Two belt idlers hang under a plotter's carriage plate, each on its own M5 screw. Something must hold each idler at the belt's height.

- The plate's underside is the datum. The belt's middle runs 11 mm below it.
- The plate is printed in PETG, 10 mm thick, with a 5.2 mm hole for each screw.
- The idler is 8.5 mm wide, with a 0.5 mm shim of 7 mm diameter on each side. The shims bear on the bearing's inner ring, which is 8 mm across; everything outside that turns.
- The screw passes through the idler and plate, with a nut on top that clamps the stack.
- The belt pulls the idler sideways with up to 90 N.
- 50 pieces a year.

The length follows from the stack: 11 - 8.5/2 - 0.5 = 6.25 mm. It has to stay that long under the nut's clamp, or the belt wanders in height and the axle loosens. A printed sleeve would creep, so this is aluminium 6061-T6, turned, drilled and parted from bar, then faced to length from the other side.

At the idler's end the outside is 8 mm, as wide as the inner ring, so the spacer never touches the turning part of the idler; the flange at the plate's end stays 4.75 mm above it. The 5.2 mm bore slides over the M5 screw with little play. Both ends have a 0.2 mm chamfer round the outside; the bore's edges and the flange's lower rim are drawn sharp and need their burrs taken off.

The flange is there because an 8 mm end is too narrow for the plate: the belt's 90 N, 11 mm below, tips it with 990 N mm, and on a ring of 7.6 by 5.2 mm the nut would need 710 N to keep the joint shut. That is 29 MPa on the PETG, and twice as much at the edge, where about 10 MPa is all it bears for long without creeping. So the flange is 16 mm across and 2 mm thick, within the 6.25 mm, and the joint needs 460 N to stay shut. The nut's own face is too narrow for the PETG as well: a washer 15 mm across and 1.2 mm thick under each nut is asked of the plate's designer. Tightened to 900 N, it can lose nearly half its clamp as the plate creeps, with 5 to 6 MPa on the PETG and 8 MPa at the flange's edge.

The model, in CadQuery:

```python
"""Idler spacer. z = 0 is its end on the idler's shim; the plate's underside is at the other end, z = SPACER_L."""

import cadquery as cq

SHIM_T = 0.5
BLOCK_H = 16
IDLER_W = 8.5
IDLER_STACK = IDLER_W + 2 * SHIM_T
X_RAIL_Z = 50
X_BELT_Z = 55
PLATE_Z = X_RAIL_Z + BLOCK_H
SPACER_D, SPACER_CHAMFER, AXLE_HOLE = 8, 0.2, 5.2
FLANGE_D, FLANGE_T = 16, 2  # spreads the clamp on the printed plate
SPACER_L = PLATE_Z - X_BELT_Z - IDLER_STACK / 2

result = (
    cq.Workplane("XY")
    .circle(SPACER_D / 2)
    .extrude(SPACER_L - FLANGE_T)
    .faces(">Z")
    .workplane()
    .circle(FLANGE_D / 2)
    .extrude(FLANGE_T)
    .faces("<Z or >Z")
    .edges()
    .chamfer(SPACER_CHAMFER)
    .faces(">Z")
    .workplane()
    .hole(AXLE_HOLE)
)
```
